Ahead of each aileron the drone's wing skins are open at the back. A web is needed there to close the wing into a torsion box. 200 a year, for two per aircraft.

Measure along the aileron's hinge line from its inner end, in mm.

- The opening is 792 long, between a rib and the wing tip.
- The 1 mm ASA skins stand about 17.6 apart inside at the inner end and 16.4 at the outer end; exact curves are supplied.
- The aileron's nose turns with a radius of 8.3 about the hinge line. Keep at least 1.5 clear of it.
- Halfway along, a rib's hinge lug, 2 thick and 11 high, passes through to the hinge line.
- The top skin is set on a thick bead, 0.4, which must not be squeezed out while it cures.
- A deflected aileron twists the panel with about 5 N m.
- Sun heats the skins to 60 °C.

With about 5,000 mm² enclosed, 5 N m gives a shear flow of 5,000 / (2 x 5,000) = 0.5 N/mm. That is 0.25 MPa in a 2 mm web, so strength doesn't choose the material. Heat does: the web is bonded to both ASA skins for nearly 800 mm, and another material would shear those bonds as the panel warms. It is 2 mm ASA sheet, laser-cut.

The strip is 789.4 mm long, 1.2 mm short at each end. Its rear face stands 10 mm ahead of the hinge line, which leaves 1.7 mm to the aileron's nose.

The lower edge follows the bottom skin with a thin bond line, and the upper edge leaves room for the 0.4 mm bead. From 440 to 480 mm a low pad rises to within 0.19 mm of the top skin. It holds the skin off while the glue cures.

A 3 x 11.2 mm window lets the hinge lug through.

The part in build123d (millimetres):

```python
"""Wing cove spar. Drawn flat: X runs along the hinge line from its inner end, Y up from the height of that line,
and Z forward from the web's middle plane, which stands 11 ahead of the line."""

import math
from typing import NamedTuple
from build123d import *

GLUE = 0.17  # bond line between a skin and what lies inside it
BEAD = 0.4  # the same under the top skin
PLAY = 0.2  # of a tube or tab in a laser-cut or printed hole


class Planform(NamedTuple):
    lead: float  # y of the leading edge on the centreline
    lead_sweep: float
    trail: float
    trail_sweep: float
    thick: float  # of the chord
    camber: float
    hinge_z: float  # hinge line over the chord plane
    flap: tuple  # span of the control surface
    link: float  # station of its pushrod


TIP = 1880
WING = Planform(5, 0.048, 452, -0.067, 0.125, 0.03, 4.5, (1090, TIP), 1420)
SKIN = 1
RIB = 2
STRINGER_GAP = 0.19
PAD_RAMP = 4
COVE_PAD = (440, 480)  # start and end, along the hinge line, of the low pad that keeps the top skin's bead from being squeezed out
MID_HINGE = sum(WING.flap) / 2
FLAP_CHORD = 56
HINGE_LUG = 5.5
COVE = 10


def closed(*parts):
    """A wire through edges and points, with straight lines where they don't meet."""
    ends = [(p.start_point(), p.end_point()) if isinstance(p, Edge) else (Vector(p), Vector(p)) for p in parts]
    edges = []
    for part, (_, end), (start, _) in zip(parts, ends, ends[1:] + ends[:1]):
        edges += [part] if isinstance(part, Edge) else []
        edges += [Edge.make_line(end, start)] if (start - end).length > 1e-5 else []
    return Wire(edges)


def flat(wire):
    face = Face(wire)
    return face if face.normal_at().Z > 0 else -face


FORWARD = Rot(90, 0, 0)


def foil(plan, chord, u, inset=0):
    """A point (aft, up) of the section: u is 0 at the nose, 1 and -1 at the upper and lower trailing edge."""
    def outer(u):
        s = u * u
        half = 5 * plan.thick * (0.2969 * abs(u) - 0.126 * s - 0.3516 * s**2 + 0.2843 * s**3 - 0.1036 * s**4)
        return Vector(chord * s, chord * 4.8 * plan.camber * s * (1 - s) * (1 - 0.35 * s) + math.copysign(chord * half + SKIN * s, u))

    way = (outer(u + 1e-6) - outer(u - 1e-6)).normalized()
    return outer(u) + Vector(way.Y, -way.X) * inset


def lead(plan, x):
    return plan.lead + plan.lead_sweep * x


def chord(plan, x):
    return plan.trail + plan.trail_sweep * x - lead(plan, x)


def hinge_y(plan, x):
    return lead(plan, x) + chord(plan, x) - FLAP_CHORD


def foil_point(plan, x, u, inset=0):
    p = foil(plan, chord(plan, x), u, inset)
    return Vector(x, lead(plan, x) + p.X, p.Y)


def foil_u(plan, x, y):
    return math.sqrt((y - lead(plan, x)) / chord(plan, x))


def foil_z(plan, x, y, side, inset=0):
    u = foil_u(plan, x, y)
    return foil_point(plan, x, side * foil_u(plan, x, 2 * y - foil_point(plan, x, side * u, inset).Y), inset).Z


def hinge(plan, x):
    """A place on the hinge line: X along it, Y aft."""
    return Plane((x, hinge_y(plan, x), plan.hinge_z), x_dir=(1, plan.trail_sweep, 0), z_dir=(0, 0, 1)).location


def hinge_long(plan):
    return (plan.flap[1] - plan.flap[0]) * math.hypot(1, plan.trail_sweep)


def board(outline, thick, holes=(), windows=()):
    """A flat piece with holes (x, y, d) and windows (x, y, width, length, radius)."""
    with BuildPart() as plate:
        with BuildSketch():
            add(outline)
            for x, y, d in holes:
                with Locations((x, y)):
                    Circle(d / 2, mode=Mode.SUBTRACT)
            for x, y, wide, long, radius in windows:
                with Locations((x, y)):
                    RectangleRounded(wide, long, radius, mode=Mode.SUBTRACT)
        extrude(amount=thick / 2, both=True)
    return plate.part


def cove_place(plan):
    return hinge(plan, plan.flap[0]) * Pos(0, -COVE - RIB / 2) * FORWARD


plan = WING
window = True

def corner(along, side, gap=None):
    spots = [(cove_place(plan) * Pos(along, 0, z)).position for z in (-RIB / 2, RIB / 2)]
    return along, side * min(side * foil_z(plan, p.X, p.Y, side, SKIN + (gap or (BEAD if plan is WING and side > 0 else GLUE))) for p in spots) - plan.hinge_z

start, end = 1.2, hinge_long(plan) - 1.2
middle = (cove_place(plan).inverse() * Pos(MID_HINGE, hinge_y(plan, MID_HINGE) - COVE)).position.X
inner, outer = COVE_PAD
pad = [corner(outer + PAD_RAMP, 1), corner(outer, 1, STRINGER_GAP), corner(inner, 1, STRINGER_GAP), corner(inner - PAD_RAMP, 1)] if plan is WING else []

result = board(flat(closed(corner(start, -1), corner(end, -1), corner(end, 1), *pad, corner(start, 1))), RIB, windows=[(middle, 0, RIB + 1, 2 * HINGE_LUG + PLAY, 0.3)] * window)
```
